This sleeve covers the motors and circuit boards in the base of a robotic hand. Distances run back from the rear face of the hand's frame, and out from its axis. Fingers lie at 30, 150 and 270°.

- Base plate: six-sided, 42.2 mm to the faces between fingers, 61.7 mm to those behind them, corners R4, occupying 80 to 86 mm back. Three 2.9 mm tapping screws come through it on the finger lines at radius 57.3, reaching 73.9 mm.
- Adapter to the arm: a 116 mm disc, drawn up against the base plate's rear face 86 mm back, and flat out to radius 54.
- Slides on from behind over three 14 mm motors at radius 51.5, 7 mm hexagon spacers at 48.3 out and 13.5 either side of each finger line, and boards reaching 32.7 mm between fingers.
- Carries no frame load.
- Holds an M8 connector at −30°, 70 mm back: 10 mm hexagon, 2 mm thick, inside; nut outside.
- Lets out 9 W steadily without a fan.
- Fits a 150 mm circle.
- Ten a year.

Ten covers a year, with bosses, windows and a hexagon pocket, suit nylon powder printing in PA12: no mould, and no extra cost for the shape.

The section is six-sided. Its short faces lie 60.5 mm out inside, 2 mm clear of the motors, and the long ones 41 mm. Walls are 3.5 mm. The front opening has three arms 36 mm wide for motors and spacers, and lies 33 mm out between them, so it passes over the boards.

A rebate 5.6 mm deep takes the 6 mm base plate with 0.3 mm all round. Three 8 mm bosses with 2.3 mm pilot holes take the screws. The front edge stops 0.4 mm short of the frame, so the sleeve is held at the rear only and takes no load there. The rear edge has the same gap: it ends at 85.6 mm, 0.4 mm short of the adapter, which reaches across it on the long faces. An edge flush with the base plate, if printed 0.2 mm proud, would hold the adapter off the plate and carry the hand's load.

Two long faces have 53 × 24 mm windows and small vents for the heat. The third has the connector, whose hexagon sits in a 10.4 mm pocket that stops it turning.

The part in CadQuery (millimetres):

```python
"""Housing."""

from math import cos, hypot, radians, sin
import cadquery as cq

FINGER_ANGLES = (30, 150, 270)
SIDES = (1, -1)
LEAD_IN = 0.3
HOUSING_LONG, HOUSING_SHORT, HOUSING_LENGTH, HOUSING_CORNER, HOUSING_EDGE = 44.5, 64, 86, 6, 1.5
HOUSING_WALL, HOUSING_SKIRT, HOUSING_GAP = 3.5, 2, 0.4  # a gap at each end, to frame and adapter, keeps the hand's load off the print
HOUSING_BOSS = (8, 2.3, 10)
HOUSING_BOSS_R = 57.3
LAND_WAIST, LAND_HALF = 33, 18
WINDOW_WIDTH, WINDOW_LENGTH, WINDOW_H, WINDOW_BEVEL = 53, 24, -42.5, 0.8
VENT_D, VENT_INSET, VENT_X = 1, 7.5, (12, 14.5, 32, 34.5)
INLET_ANGLE = -30
INLET_H = -70
INLET_THREAD = 8
INLET_AF, INLET_FLANGE, INLET_COLLAR_D, INLET_PLAY = 10, 2, 17, 0.4  # a collar inside the wall holds the inlet's hexagon against turning
BASE_THICK = 6
BASE_CORNER = 4
SPACER_LENGTH = HOUSING_LENGTH - BASE_THICK


def turned(point, angle):
    a = radians(angle)
    return (point[0] * cos(a) - point[1] * sin(a), point[0] * sin(a) + point[1] * cos(a))


def waist_r(waist, t):
    """Where the line t of one finger meets the waist between two fingers."""
    return (waist - t * sin(radians(60))) / cos(radians(60))


def six_sided(long, short, corner, z, height):
    """A prism of the housing's section: short faces toward the fingers, long ones between them."""
    half = (long - short / 2) / sin(radians(60))
    points = [turned((short, s * half), a) for a in FINGER_ANGLES for s in (-1, 1)]
    return (
        cq.Workplane("XY", origin=(0, 0, z))
        .polyline(points).close()
        .extrude(height)
        .edges("|Z").fillet(corner)
    )


inside = (HOUSING_LONG - HOUSING_WALL, HOUSING_SHORT - HOUSING_WALL, HOUSING_CORNER - HOUSING_WALL)

# opening in the front, between the lands
half = [(HOUSING_SHORT, LAND_HALF), (waist_r(LAND_WAIST, LAND_HALF), LAND_HALF)]
star = (
    cq.Workplane("XY", origin=(0, 0, -HOUSING_WALL))
    .polyline([turned(p, a) for a in FINGER_ANGLES for p in [(r, -t) for r, t in reversed(half)] + half])
    .close()
    .extrude(HOUSING_WALL)
)
land_corner_r = hypot(waist_r(HOUSING_LONG - HOUSING_WALL, LAND_HALF), LAND_HALF)
lands = (
    six_sided(*inside, -HOUSING_WALL, HOUSING_WALL)
    .intersect(star)
    .edges("|Z")
    .filter(lambda e: abs(hypot(e.Center().x, e.Center().y) - land_corner_r) < 0.1)
    .fillet(4)
)

housing = (
    six_sided(HOUSING_LONG, HOUSING_SHORT, HOUSING_CORNER, HOUSING_GAP - HOUSING_LENGTH, HOUSING_LENGTH - 2 * HOUSING_GAP)
    .faces(">Z").edges().fillet(HOUSING_EDGE)
    .cut(six_sided(*inside, -HOUSING_LENGTH, HOUSING_LENGTH - HOUSING_WALL))
    .cut(lands)
    .cut(six_sided(HOUSING_LONG - HOUSING_SKIRT, HOUSING_SHORT - HOUSING_SKIRT, BASE_CORNER, -HOUSING_LENGTH, BASE_THICK))
)
rim = housing.faces("<Z").val().innerWires()[0]
housing = housing.newObject(rim.Edges()).chamfer(2 * LEAD_IN)  # rebate for the base plate

# windows and vents in two of the long faces
top = cq.Workplane("XZ", origin=(0, HOUSING_LONG, 0))
window = (
    top.moveTo(0, WINDOW_H)
    .rect(WINDOW_WIDTH, WINDOW_LENGTH)
    .extrude(HOUSING_WALL)
    .edges("|Y").fillet(2)
)
vents = (
    cq.Workplane("XZ", origin=(0, HOUSING_LONG, 0))
    .pushPoints([(s * x, -y) for s in SIDES for x in VENT_X for y in (VENT_INSET, HOUSING_LENGTH - VENT_INSET)])
    .circle(VENT_D / 2)
    .extrude(HOUSING_WALL)
)
for angle in (0, 120):
    housing = housing.cut(window.rotate((0, 0, 0), (0, 0, 1), angle))
    housing = housing.cut(vents.rotate((0, 0, 0), (0, 0, 1), angle))
    outward = cq.Vector(*turned((0, 1), angle), 0)
    wall = housing.faces(cq.selectors.DirectionMinMaxSelector(outward)).val()
    outline = max(wall.innerWires(), key=lambda w: w.Length())
    housing = housing.newObject(outline.Edges()).chamfer(WINDOW_BEVEL)

# screw bosses
boss_d, boss_pilot, boss_length = HOUSING_BOSS
bosses = (
    cq.Workplane("XY", origin=(0, 0, -SPACER_LENGTH))
    .pushPoints([turned((HOUSING_BOSS_R, 0), a) for a in FINGER_ANGLES])
    .circle(boss_d / 2)
    .circle(boss_pilot / 2)
    .extrude(boss_length)
)
housing = housing.union(bosses)

# air inlet
INLET = cq.Plane(
    origin=(*turned((HOUSING_LONG, 0), INLET_ANGLE), INLET_H),
    xDir=(0, 0, 1),
    normal=(*turned((1, 0), INLET_ANGLE), 0),
)
collar = (
    cq.Workplane(INLET)
    .workplane(offset=-HOUSING_WALL)
    .circle(INLET_COLLAR_D / 2)
    .polygon(6, (INLET_AF + INLET_PLAY) / cos(radians(30)))
    .extrude(-INLET_FLANGE)
)
inlet_bore = cq.Workplane(INLET).circle((INLET_THREAD + INLET_PLAY) / 2).extrude(-HOUSING_WALL)

result = housing.union(collar).cut(inlet_bore)
```
